A lithium pack of 34 x 105 x 16 mm and 125 g, its long side across the robot, must stay put in a sumo robot when a side hit of 100 g drives it endways with 125 N, acting 9.5 mm over the floor. The holder stands on that sheet floor under a deck 23 mm higher, whose front edge is 18 mm ahead of the pack's centre, and M3 threads wait in the floor 26 mm ahead of the centre, 45 mm to each side. The pack rests on 1.5 mm of foam, is tied by two straps 12 mm wide and 1 mm thick, has leads leaving its left end 7.5 mm behind the middle and 4.3 mm over its underside, and goes in and out from the front with the deck in place; 300 a year, indoors.

The straps only hold the pack down; walls on all four sides stop it. They stand 0.4 mm off the pack and are 3 mm thick and 14 mm high. Even if the side hit acts at the pack's centre, 9.5 mm above the tray's floor, an end wall sees 125 x 9.5 / 52 mm³ = about 23 MPa, which PA12 holds.

Only the front can be reached with the deck on, so both screws sit in lugs ahead of the deck's edge. At the rear a 40 mm wide horn rises to 22.5 mm. It slides in under the deck with 0.5 mm of play, and the deck then keeps the tray down.

The straps run in grooves 1.2 mm deep under the floor, so the tray still stands flat, and pass up through gaps in the long walls. A 7 mm notch in the left wall lets the leads out.

Powder printing makes lugs, horn and grooves in one piece without a mould.

The part in build123d (millimetres):

```python
"""Battery tray. Walls stop the pack on all four sides; the straps pass through gaps in them and grooves under the floor."""

from build123d import *

SIDES = (-1, 1)  # left, right
M3_CLEAR = 3.4
POST_L = 23
BATTERY_X = 97
BATTERY = (34, 105, 16)
BATTERY_LEADS = (7.5, 4.3)  # at its left end: behind its middle, over its underside
PAD = (30, 100, 1.5)
TRAY_FLOOR, TRAY_WALL, TRAY_H, TRAY_PLAY = 3, 3, 14, 0.4  # the pack is strapped into its tray on the bench
TRAY_LUG, TRAY_SCREWS = (14, 14, 4), [(BATTERY_X - 26, s * 45) for s in SIDES]
TRAY_HORN_W, TRAY_HORN_GAP, TRAY_NOTCH = 40, 0.5, 7  # the deck keeps the horn down; the leads leave by the notch
STRAP_Y = 30
STRAP_GROOVE = (13, 1.2)
UP = (Align.CENTER, Align.CENTER, Align.MIN)

length, width = (size + 2 * TRAY_PLAY for size in BATTERY[:2])
screws = [(x - BATTERY_X, y) for x, y in TRAY_SCREWS]
with BuildPart() as tray:
    with BuildSketch():
        RectangleRounded(length + 2 * TRAY_WALL, width + 2 * TRAY_WALL, TRAY_WALL)
    extrude(amount=TRAY_H)
    with BuildSketch():
        with Locations(*screws):
            RectangleRounded(*TRAY_LUG[:2], TRAY_WALL)
    extrude(amount=TRAY_LUG[2])
    with BuildSketch(Plane.YZ.offset(length / 2)) as horn:
        Rectangle(TRAY_HORN_W, POST_L - TRAY_HORN_GAP, align=(Align.CENTER, Align.MIN))
        fillet(horn.vertices().group_by(Axis.Y)[-1], TRAY_WALL)
    extrude(amount=TRAY_WALL)
    with BuildSketch(Plane.XY.offset(TRAY_FLOOR)):
        RectangleRounded(length, width, 1)
    extrude(amount=POST_L, mode=Mode.SUBTRACT)
    with GridLocations(0, 2 * STRAP_Y, 1, 2):
        Box(length, *STRAP_GROOVE, align=UP, mode=Mode.SUBTRACT)
        with GridLocations(BATTERY[0] + 2 * TRAY_WALL, 0, 2, 1):
            Box(2 * TRAY_WALL, STRAP_GROOVE[0], TRAY_H, align=UP, mode=Mode.SUBTRACT)
    with BuildSketch(Plane.XZ):
        with Locations((BATTERY_LEADS[0], TRAY_FLOOR + PAD[2] + BATTERY_LEADS[1] - TRAY_NOTCH / 2)):
            RectangleRounded(TRAY_NOTCH, TRAY_H, 2, align=(Align.CENTER, Align.MIN))
    extrude(amount=width, mode=Mode.SUBTRACT)
    with Locations(*screws):
        Hole(M3_CLEAR / 2)

result = tray.part
```
